The rod eye of a levelling cylinder turns on a 25 mm pin between two 12 mm bracket plates, 174 mm apart inside. The pin must end flush with the plates' outer faces, since other steel passes close outside them, so it has to be held from within. One boss on the inner face of each plate does this, concentric with the plate's 25.4 mm hole. The cylinder's eye is 133 mm wide and stands between the two bosses. The pin has an 8 mm bolt across it, 10 mm in from each plate's inner face. The plates carry the cylinder's 48 kN; the boss only stops the pin from sliding and turning. Outdoor use, 200 pieces a year.

The eye leaves 41 mm of the 174 mm gap, so each boss can be 20 mm thick with 1 mm of side play left over. That puts the cross bolt at mid-thickness, with 5.5 mm of steel on each side of its 9 mm hole.

I saw the piece from 45 mm square S355 bar. The flats give bolt head and nut a square seat without milling, and S355 welds to the plate. Round the bore 9 mm of wall remains at the thinnest place.

The bore is 27 mm, so that the pin bears on the plate and not on the boss. A bore of 25.5 mm would clear the plate's 25.4 mm hole by only 0.05 mm all round, and a boss can't be welded on that truly, so the pin could press on the boss and put the cylinder's load on its weld. 27 mm gives 0.8 mm all round, enough for a boss welded on within 0.5 mm. Only two holes are drilled. The boss is painted with the bracket.

The model, in FreeCAD:

```python
"""Eye boss. Inside each bracket side; its cross bolt holds the eye pin, which ends flush with the plates' outer faces and so clears the steel outside them"""

import FreeCAD as App
import Part
from FreeCAD import Vector

RAM_PIN_D = 25
EYE_BOSS = (45, 20)
DOWN = Vector(0, 0, -1)
CLEAR = {2.5: 2.9, 3: 3.4, 4: 4.5, 5: 5.5, 6: 6.6, 8: 9, 10: 11, 12: 13.5, 16: 17.5}


def drill(at, along, d, depth):
    """A through hole's cutter, 0.5 mm proud at both ends."""
    return Part.makeCylinder(d / 2, depth + 1, at - along * 0.5, along)


# The pin bears on the plate, so the bore stands 1 mm clear of it all round
EYE_BOSS_HOLES = [
    drill(Vector(0, 0, EYE_BOSS[1]), DOWN, RAM_PIN_D + 2, EYE_BOSS[1]),
    drill(Vector(0, EYE_BOSS[0] / 2, EYE_BOSS[1] / 2), Vector(0, -1, 0), CLEAR[8], EYE_BOSS[0]),
]
thickness = EYE_BOSS[1]

piece = Part.makeBox(EYE_BOSS[0], EYE_BOSS[0], thickness, Vector(-EYE_BOSS[0] / 2, -EYE_BOSS[0] / 2, 0))
for hole in EYE_BOSS_HOLES:
    piece = piece.cut(hole)

result = piece
Part.show(result)
```
